Behind a 650 g classroom robot stands its drive battery, a switched box 64.5 mm wide, 69 high and 19 deep, of 120 g. Please design what holds it.

Datum: top of the deck at the middle of its rear edge, 31 mm above the floor; x forward. The deck is 3 mm thick, with two 2.9 mm holes at x 7, 14 mm to each side. The robot's cover rises from the deck, flush with its rear edge. The drive axle is at x 25.5, with 43 mm wheels.

A teacher lifts the box out upward, without tools. The switch is in the middle of its rear face, 64.5 mm above its bottom, and must stay in reach. The lead leaves its left side at the same height.

In a hard start the robot rears up. This part must stop it at about 5°, taking up to 6.4 N, yet clear 2 mm mats. Up to 40 mm behind the deck is free. 150 a year.

The box needs a catch that a thumb can bend, and that settles how the part is made: PLA, printed on its back, so the catch bends along its layers.

The box stands in a tray with 0.4 mm of play all round. Side cheeks rise 44 mm at the front and fall to 20 at the back, which leaves the top 27 mm of the box free to grip. The 3 mm back runs on beside the switch as a hook 10 mm wide, which laps the box by 1.6 mm. I estimate about 7 N to push it back; that is to be tested.

Two tabs reach under the deck. Each has a pilot hole for an M2.5 x 8 screw, which leaves 5 mm of thread, two diameters.

Two heels, 4 mm thick, run down to 4 mm above the floor. About 45 mm behind the axle, that lets the robot tip by 5° and clears the mats. Their corners are rounded to R3 so that they slide.

The part in CadQuery (millimetres):

```python
"""Rear holder. x and y start at the brief's datum, z at the tray's underside, 12 mm below the top of the deck."""

import cadquery as cq

DECK_Z = 31
SIDES = (1, -1)  # left, right
PILOT_M25 = 2.0
PILOT_DEPTH = 7
PLATE_T = 3
HOLDER_WALL, HOLDER_FOOT_H, HOLDER_RIM, HOLDER_TALL, HOLDER_CHEEK, HOLDER_BACK_W, HOLDER_BACK_T = 2, -12, 20, 44, 10, 36, 3
TAB_Y, TAB_W, TAB_L, TAB_SCREW = 14, 10, 12, 7
HOOK_W, HOOK_LAP, HOOK_PLAY, HOOK_H = 10, 1.6, 0.3, 2.6
HEEL_Z, HEEL_T, HEEL_R = 4, 4, 3
AA_BOX = (64.5, 69, 19)
AA_GAP = 0.4


def block(xs, ys, zs):
    """A box between two values of each of x, y and z."""
    middle = tuple(sum(span) / 2 for span in (xs, ys, zs))
    return cq.Workplane("XY", origin=middle).box(*(abs(span[1] - span[0]) for span in (xs, ys, zs)))


def about(middle, width):
    return middle - width / 2, middle + width / 2


depth, width = AA_BOX[2] + 2 * AA_GAP, AA_BOX[0] + 2 * AA_GAP
tab_h = -HOLDER_FOOT_H - PLATE_T

# Tray with two cheeks and a back; the corners stay low
rear = -depth - HOLDER_BACK_T
holder = (
    cq.Workplane("XZ")
    .polyline([(-AA_GAP, 0), (-AA_GAP, HOLDER_TALL), (-HOLDER_CHEEK, HOLDER_TALL), (-depth + HOLDER_WALL, HOLDER_RIM), (rear, HOLDER_RIM), (rear, 0)])
    .close()
    .extrude(width / 2 + HOLDER_WALL, both=True)
    .cut(block((-depth, 0), about(0, width), (HOLDER_WALL, HOLDER_TALL)))
    .union(block((rear, -depth), about(0, HOLDER_BACK_W), (0, HOLDER_TALL)))
)
holder = holder.edges("|X").edges(">Z").edges("<X").edges(">Y").fillet(5)

# Beside the switch the back runs on as a hook over the box; a thumb pushes it back with 7 N
ledge, tip = HOLDER_WALL + AA_BOX[1] + HOOK_PLAY, AA_GAP + HOOK_LAP - depth
hook = (
    cq.Workplane("XZ")
    .workplane(offset=HOLDER_BACK_W / 2)
    .polyline([(rear, HOLDER_TALL), (-depth, HOLDER_TALL), (-depth, ledge), (tip, ledge), (tip, ledge + 0.4), (-depth, ledge + HOOK_H), (rear, ledge + HOOK_H)])
    .close()
    .extrude(-HOOK_W)
)
holder = holder.union(hook)

# Two heels, clear of the floor, keep the nose from rising more than 5 degrees in a hard start
heel = HEEL_Z - DECK_Z - HOLDER_FOOT_H
for side in SIDES:
    runner = (
        cq.Workplane("XZ")
        .workplane(offset=side * (width / 2 + HOLDER_WALL - HEEL_T / 2))
        .polyline([(rear, 0), (rear, heel), (rear + 2.5 * HEEL_R, heel), (-HOLDER_WALL, 0)])
        .close()
        .extrude(HEEL_T / 2, both=True)
        .edges("|Y")
        .edges("<Z")
        .fillet(HEEL_R)
    )
    holder = holder.union(runner)

# Front wall and two tabs, under the chassis plate
holder = holder.union(block((-AA_GAP, 0), about(0, width + 2 * HOLDER_WALL), (0, HOLDER_WALL)))
holder = holder.union(block((0, HOLDER_WALL), about(0, width + 2 * HOLDER_WALL), (0, tab_h)))
for side in SIDES:
    holder = holder.union(block((-AA_GAP, 0), about(side * (width + HOLDER_WALL) / 2, HOLDER_WALL), (0, tab_h)))
    holder = holder.union(block((0, TAB_L), about(side * TAB_Y, TAB_W), (0, tab_h)))
pilots = (
    cq.Workplane("XY", origin=(0, 0, tab_h))
    .pushPoints([(TAB_SCREW, side * TAB_Y) for side in SIDES])
    .circle(PILOT_M25 / 2)
    .extrude(-PILOT_DEPTH)
)

result = holder.cut(pilots)
```
